This gear bends a robot's hollow wrist. It turns with the wrist's middle piece, which may be drilled and tapped. Datum: its own axis; z = 0 on the middle piece's flat face, which lies at z > 0.

- Driver: a 33-tooth bevel gear, pitch cone 44.9°, its axis crossing this one at z = 0 under 35°. Its teeth lie 70.5 to 80 mm from the crossing point.
- Reduction 46:33.
- Two bearings sit in the flat face, 0.02 mm proud: one's outer ring is 116 across, the other's inner ring has a bore of 150. Both rings must be held down.
- Another gear turns inside: 121.2 across up to z −1.6, and 104 above that.
- The housing around is 162 in bore and ends at z −18.5.
- Torque: 140 N·m rated, 380 N·m peak.
- 300 a year.

The driver has 33 teeth, so this ring has 46. At that ratio and angle its pitch cone opens to 79.9°, nearly flat, and the teeth look slightly inward. A hob can't cut such a concave gear, so the blank is turned and the teeth are milled, then case-hardened.

The ring does a second job. Its back face reaches from 113.6 to 153.2 mm across, just over the edges of both bearing rings, and clamps them as it is screwed down. No separate retainers are needed.

A 122.4 mm bore clears the inner gear by 0.6 mm all round, and the 1.2 mm lip at its back passes 0.4 mm above the gear's wide part. Outside it measures about 159.5 mm, inside the housing's 162.

Between bore and teeth is a flange 4.5 mm thick for ten M4 screws and two dowels on a 130.4 mm circle. At 6.6 kN a screw, friction carries 10 × 6.6 × 0.15 × 65.2 = 645 N·m, above the 380 peak. The dowels centre the ring.

CAD program (CadQuery, mm):

```python
"""Bend ring."""

from math import acos, asin, atan2, cos, degrees, pi, radians, sin, tan
import cadquery as cq

SLANT = 35  # the wrist's two slanted joints
PRESSURE_ANGLE = 20
ADDENDUM, DEDENDUM, ROOT_FILLET, BEVEL_BACKLASH = 0.85, 1.15, 0.3, 0.003  # in modules

SLEEVE_TEETH, TEETH = 33, 46
NEAR, FAR = 70.5, 80  # the teeth's ends, along the pitch cone from its apex
CONE = atan2(sin(radians(SLANT)), TEETH / SLEEVE_TEETH - cos(radians(SLANT))) + radians(SLANT)

SCREW_CLEAR, DOWEL_FREE = 4.5, 4.02
COUPLING_RADIUS, GRIP = 65.2, 4.5
CLAMP_BORE = 122.4
CLAMP_FACE = [(76.6, -1), (76.6, 0), (56.8, 0), (56.8, -1.2), (CLAMP_BORE / 2, -1.2)]


def polar(radius, angle, centre=(0, 0)):
    return centre[0] + radius * cos(radians(angle)), centre[1] + radius * sin(radians(angle))


def bolt_circle(radius, count, first=0):
    return [polar(radius, first + 360 * k / count) for k in range(count)]


def bevel_module(distance):
    return 2 * distance * sin(CONE) / TEETH


def on_cone(distance, height):
    """Radius and z at a distance along the pitch cone, height modules toward the tips."""
    rise = -height * bevel_module(distance)
    return distance * sin(CONE) + rise * cos(CONE), -distance * cos(CONE) + rise * sin(CONE)


def flank_point(height):
    """Half the width of a tooth gap and its height on the back cone, in modules, from the spherical involute."""
    module = bevel_module(1)
    base, level = asin(sin(CONE) * cos(radians(PRESSURE_ANGLE))), CONE - atan2(height * module, 1)
    at_pitch, at_level = (acos(cos(a) / cos(base)) / sin(base) - acos(tan(base) / tan(a)) for a in (CONE, level))
    turn = (pi / 2 + BEVEL_BACKLASH) / TEETH - (at_level - at_pitch)
    r, half, depth = sin(level) * cos(turn), sin(level) * sin(turn), cos(level)
    unit = module * (r * sin(CONE) + depth * cos(CONE))
    return half / unit, -(r * cos(CONE) - depth * sin(CONE)) / unit


def gap_flank():
    """One side of a gap as points (half width, height) in modules, for two arcs along its flank and the fillet at its root."""
    foot, top, slope = -DEDENDUM + ROOT_FILLET * (1 - sin(radians(PRESSURE_ANGLE))), ADDENDUM + 0.2, PRESSURE_ANGLE
    centre = polar(ROOT_FILLET, 180 - slope, flank_point(foot))
    return [*(flank_point(foot + share * (top - foot)) for share in (1, 0.65, 0.35, 0.15, 0)),
            *(polar(ROOT_FILLET, a, centre) for a in (-45 - slope / 2, -90))]


def gap_outline(distance):
    """The gap's section, square to the pitch cone."""
    module = bevel_module(distance)
    left = [(half * module, height * module) for half, height in gap_flank()]
    right = [(-x, y) for x, y in reversed(left)]
    r, z = on_cone(distance, 0)
    plane = cq.Plane(origin=(r, 0, z), xDir=(0, 1, 0), normal=(-sin(CONE), 0, cos(CONE)))
    return (
        cq.Workplane(plane)
        .moveTo(*left[0])
        .threePointArc(left[1], left[2])
        .threePointArc(left[3], left[4])
        .threePointArc(left[5], left[6])
        .lineTo(*right[0])
        .threePointArc(right[1], right[2])
        .threePointArc(right[3], right[4])
        .threePointArc(right[5], right[6])
        .close()
        .val()
    )


near_tip, far_tip = on_cone(NEAR, ADDENDUM), on_cone(FAR, ADDENDUM)
far_root = on_cone(FAR, -DEDENDUM - 0.45)
BEND_RING_PROFILE = [(CLAMP_BORE / 2, -GRIP), (near_tip[0], -GRIP), near_tip, far_tip, far_root,
                     (far_root[0], CLAMP_FACE[0][1]), *CLAMP_FACE]

# Ten screws, whose friction bears the peak torque, and two dowels that centre and clock the ring.
holes = bolt_circle(COUPLING_RADIUS, 12, 15)

gear = (
    cq.Workplane("XZ")
    .polyline(BEND_RING_PROFILE)
    .close()
    .revolve(360, (0, 0, 0), (0, 1, 0))
    .copyWorkplane(cq.Workplane("XY"))
    .pushPoints(holes[1:6] + holes[7:])
    .hole(SCREW_CLEAR)
    .pushPoints(holes[::6])
    .hole(DOWEL_FREE)
)

# Every line of a flank runs to the apex.
gap = cq.Solid.makeLoft([gap_outline(NEAR - 1.5), gap_outline(FAR + 0.5)], True)
gaps = [gap.moved(cq.Location((0, 0, 0), (0, 0, 1), 360 * (k + 0.5) / TEETH)) for k in range(TEETH)]

result = gear.cut(cq.Workplane(obj=cq.Compound.makeCompound(gaps)))
```
